- A green signal light that can be seen from the end and the side of a robot, at each of its four corners.
- The cover there is 1.52 mm steel, bent to an outside radius of 70 mm through 90 degrees.
- Its slot is 17 mm high. From the bend it runs 17 mm along the end face and 6 mm along the side. Left and right corners are mirror images.
- Datum for heights: the slot's middle, 73 mm above the ground.
- Behind: a stick-on LED strip, 10 mm high and 2 mm thick, 1 W.
- Carts and racks brush past, so nothing may catch; knocks are likely.
- The cover may have a small hole beside the slot on the end face.
- 1,200 a year in all.

The lens must be clear, tough and curved, and 1,200 a year pay for a small mould. I choose polycarbonate, tinted green, because it takes knocks that would crack acrylic.

A raised strip, 16.4 mm high, fills the slot's height and ends flush with the cover. Its two ends are cut parallel to the mould's pull, so each leaves a notch in the slot, 0.5 mm wide at the flange and 2 mm at the cover's face. Square ends would fill the slot, but would lock in the mould. So I have both notches filled flush when the lens is glued in, and nothing catches. The glue must be an elastic one made for polycarbonate and painted steel: warmth stretches the lens about five times as much as the cover, and a brittle filling would crack out. Behind the strip a 2.5 mm flange laps the steel above and below, by 4 mm at the middle of the bend and, as its draft narrows it, by 3.4 mm at the slot's end on the end face. It takes the glue, and keeps the lens from coming out through the slot.

The mould opens along the corner's diagonal. Both legs then lie at 45 degrees to the pull and release without slides; the flange's top and bottom edges have 1 degree of draft. The shape is the same above and below its middle, so turning it over suits the opposite corner, and one mould serves all four.

The flange runs on past the slot on the end face. There a drilled 3.4 mm hole takes an M3 screw, which holds the lens while the glue sets. Its head stands out from the cover, so it must be a button head, rounded and only 1.65 mm high.

CAD program (FreeCAD, mm):

```python
"""Light lens."""

import FreeCAD as App
import Part
from FreeCAD import Vector
from math import radians, sqrt, tan

SIDES = (1, -1)  # above and below the middle
GA16 = 1.52
CLEAR = {3: 3.4, 4: 4.5, 5: 5.5, 6: 6.6, 8: 9, 10: 11}  # clearance holes
DRAFT = 1
WIDTH = 650
CORNER = 70
LIGHT_H = 17
LIGHT_X = 238
LIGHT_DEPTH = 76
LIGHT_SCREW_X = 231


def block(x0, x1, y0, y1, z0, z1):
    return Part.makeBox(x1 - x0, y1 - y0, z1 - z0, Vector(x0, y0, z0))


LENS_ALONG, LENS_BACK, LENS_T = WIDTH / 2 - CORNER - LIGHT_X, LIGHT_DEPTH - CORNER, 2.5


def corner_strip(outer, t, along, back, half):
    """A strip round a corner, about the corner's centre: +y is the end face, +x the side; half is its height each way."""
    inner, mid = outer - t, sqrt(0.5)
    a, b, c, d = Vector(outer, -back, -half), Vector(outer, 0, -half), Vector(0, outer, -half), Vector(-along, outer, -half)
    e, f, g, h = Vector(-along, inner, -half), Vector(0, inner, -half), Vector(inner, 0, -half), Vector(inner, -back, -half)
    curves = [
        Part.LineSegment(a, b),
        Part.Arc(b, Vector(outer * mid, outer * mid, -half), c),
        Part.LineSegment(c, d),
        Part.LineSegment(d, e),
        Part.LineSegment(e, f),
        Part.Arc(f, Vector(inner * mid, inner * mid, -half), g),
        Part.LineSegment(g, h),
        Part.LineSegment(h, a),
    ]
    face = Part.Face(Part.Wire([curve.toShape() for curve in curves]))
    return face.extrude(Vector(0, 0, 2 * half))


def turned(shape):
    return shape.rotated(Vector(0, 0, 0), Vector(0, 0, 1), LENS_TURN)


LENS_HALF, LENS_SCREW, LENS_TURN = LIGHT_H / 2 + 4, LIGHT_SCREW_X - (WIDTH / 2 - CORNER), 45
drilled = True

seat = CORNER - GA16
part = turned(corner_strip(CORNER, GA16 + 1, LENS_ALONG + 5, LENS_BACK + 5, LIGHT_H / 2 - 0.3))
left, right = -(seat + LENS_ALONG - 0.5) * sqrt(0.5), (seat + LENS_BACK - 0.5) * sqrt(0.5)
part = part.common(block(left, right, 0, 2 * CORNER, -LIGHT_H, LIGHT_H))  # ends parallel to the pull; elastic glue fills the notches they leave

# the flange stands 1 mm too high each way, and the drafted wedge trims it
flange = turned(corner_strip(seat, LENS_T, LENS_ALONG + 13, LENS_BACK + 6, LENS_HALF + 1))
points = [Vector(-2 * CORNER, y, k * (LENS_HALF + (y - seat) * tan(radians(DRAFT)))) for k in SIDES for y in (0, CORNER + 1)[::k]]
wedge = Part.Face(Part.makePolygon(points + points[:1])).extrude(Vector(4 * CORNER, 0, 0))
part = part.fuse(flange.common(wedge)).removeSplitter()

if drilled:
    hole = Part.makeCylinder(CLEAR[3] / 2, LENS_T + 2, Vector(LENS_SCREW, seat - LENS_T - 1, 0), Vector(0, 1, 0))
    part = part.cut(turned(hole))

result = part
Part.show(result)
```
